At the elbow of a robot's arm, this part ends the upper arm, a 60 x 80 mm aluminium tube with 5 mm walls that stops 65 mm short of the elbow's axis. M8 screws through the tube's sides sit 80 and 110 mm from that axis, 22 mm above and below the tube's centreline. The elbow turns on a 35 mm shaft in two spherical plain bearings, 55 mm outside and 20 mm wide, put in from the left with a 16 mm spacer between their outer rings, and kept by a ring with four M4 screws on a 73 mm circle. A 30 mm steel stud for the elbow's drive stands out to the right, its axis 40 mm back toward the tube and 58 mm below the elbow. It is pulled with up to 12 kN in work and 27 kN at the drive's peak, 53 mm outside the tube's right face; the elbow itself sees about 10 kN. Build 40 a year, for outdoor use.

The stud's pull is the hard case, because it acts so far outside the part. I use the tube's full 60 mm width as the stud's seat. The pressure there peaks at about 27,000/(30 x 60) + 6 x 27,000 x 83/(30 x 60²) = 140 MPa, well under the 420 MPa or so of 7075 in so thick a block. The ear round the stud has a 25 mm radius and runs into the body without a neck.

The elbow end is a round nose of 42 mm radius. Its 55 mm bore goes 56 mm deep from the left and stops at a 4 mm lip, so one retaining ring holds both bearings.

A hollow tongue, 60 mm long, enters the tube with 0.3 mm all round. Epoxy fills that gap and takes up the extrusion's tolerance, and the M8 screws thread into solid metal beside the tongue's 28 mm bore. All this is milled from one block, with no weld to soften the alloy.

The model, in CadQuery:

```python
"""Elbow knuckle. The elbow's axis runs along x at y = 560, z = 0; the tube lies toward -y with its middle at x = -25. +x is right, z is up."""

from math import acos, atan2, cos, degrees, hypot, radians, sin
import cadquery as cq

RIGHT = (1, 0, 0)
LEFT = (-1, 0, 0)
UP = (0, 0, 1)


def polar(radius, angle, centre=(0, 0)):
    return centre[0] + radius * cos(radians(angle)), centre[1] + radius * sin(radians(angle))


PITCH = {4: 0.7, 8: 1.25}
TAP_DRILL = {4: 3.3, 8: 6.8}
BEARINGS = {"GE35": (35, 55, 20)}
STUD_D = 30
ARM_LENGTH, ARM_X, ARM_W, ARM_H, ARM_WALL, KNUCKLE_R, KNUCKLE_NECK, TONGUE = 560, -25, 60, 80, 5, 42, 65, 60
ARM_LEFT = ARM_X - ARM_W / 2
EAR = (-40, -58)
EAR_R = 25


def tapped_hole(d, grip, length):
    """The thread runs two pitches past the screw's tip, and the tap drill three more."""
    thread = round(length + 2 * PITCH[d] + 0.4)
    drilled, core = thread + 3 * PITCH[d], TAP_DRILL[d]
    return (
        cq.Workplane("XZ")
        .polyline([
            (0, -grip), (d / 2, -grip), (d / 2, -thread),
            (core / 2, -thread), (core / 2, -drilled), (0, -drilled - 0.3 * core),
        ])
        .close()
        .revolve(360, (0, 0, 0), (0, 1, 0))
    )


def tap(body, d, length, grip, out, seats):
    """Blind tapped holes for the screws with these seats."""
    hole = tapped_hole(d, grip, length).val()
    for seat_point in seats:
        body = body.cut(hole.moved(cq.Plane(origin=seat_point, xDir=UP, normal=out).location))
    return body


ELBOW_LIP = 43  # bore of the lip that stops the right bearing's outer ring

seat, ear = BEARINGS["GE35"][1], (ARM_LENGTH + EAR[0], EAR[1])
elbow = (ARM_LENGTH, 0)
neck, less = ARM_LENGTH - KNUCKLE_NECK, 2 * ARM_WALL + 0.6

# The ear's outer side is tangent to both the nose and the ear's round end.
tangent = degrees(atan2(EAR[1], EAR[0])) + degrees(acos((KNUCKLE_R - EAR_R) / hypot(*EAR)))
side = cq.Workplane("YZ", origin=(ARM_LEFT, 0, 0))
part = (
    side.moveTo(neck, KNUCKLE_R)
    .lineTo(ARM_LENGTH, KNUCKLE_R)
    .threePointArc((ARM_LENGTH + KNUCKLE_R, 0), polar(KNUCKLE_R, tangent, elbow))
    .lineTo(*polar(EAR_R, tangent, ear))
    .threePointArc((ear[0], ear[1] - EAR_R), (ear[0] - EAR_R, ear[1]))
    .lineTo(neck, ear[1])
    .close()
    .extrude(ARM_W)
) if abs(ear[0] - EAR_R - neck) > 1e-6 else (
    side.moveTo(neck, KNUCKLE_R)
    .lineTo(ARM_LENGTH, KNUCKLE_R)
    .threePointArc((ARM_LENGTH + KNUCKLE_R, 0), polar(KNUCKLE_R, tangent, elbow))
    .lineTo(*polar(EAR_R, tangent, ear))
    .threePointArc((ear[0], ear[1] - EAR_R), (neck, ear[1]))
    .close()
    .extrude(ARM_W)
)

# The hollow tongue is bedded in the tube in epoxy, which fills the extrusion's tolerance.
root = cq.Workplane("XZ", origin=(ARM_X, neck, 0))
tongue = (
    root.rect(ARM_W - less, ARM_H - less)
    .extrude(TONGUE)
    .edges("|Y")
    .fillet(4)
    .faces("<Y")
    .edges()
    .chamfer(1)
    .cut(root.circle(28 / 2).extrude(TONGUE))
)
part = part.union(tongue)

for s, out in ((-1, LEFT), (1, RIGHT)):
    seats = [(ARM_X + s * ARM_W / 2, y, z) for y in (ARM_LENGTH - 110, ARM_LENGTH - 80) for z in (-22, 22)]
    part = tap(part, 8, 20, ARM_WALL, out, seats)

part = (
    part.cut(side.moveTo(*ear).circle(STUD_D / 2).extrude(ARM_W))
    .cut(side.moveTo(*elbow).circle(ELBOW_LIP / 2).extrude(ARM_W))
    .cut(side.moveTo(*elbow).circle(seat / 2).extrude(ARM_W - 4))
    .faces("<X")
    .edges("%CIRCLE")
    .filter(lambda e: abs(2 * e.radius() - seat) < 0.01)
    .chamfer(0.5)
)

retainer_seats = [(ARM_LEFT - 3, *polar(73 / 2, 45 + 90 * k, elbow)) for k in range(4)]
part = tap(part, 4, 12, 3, LEFT, retainer_seats)

result = part
```
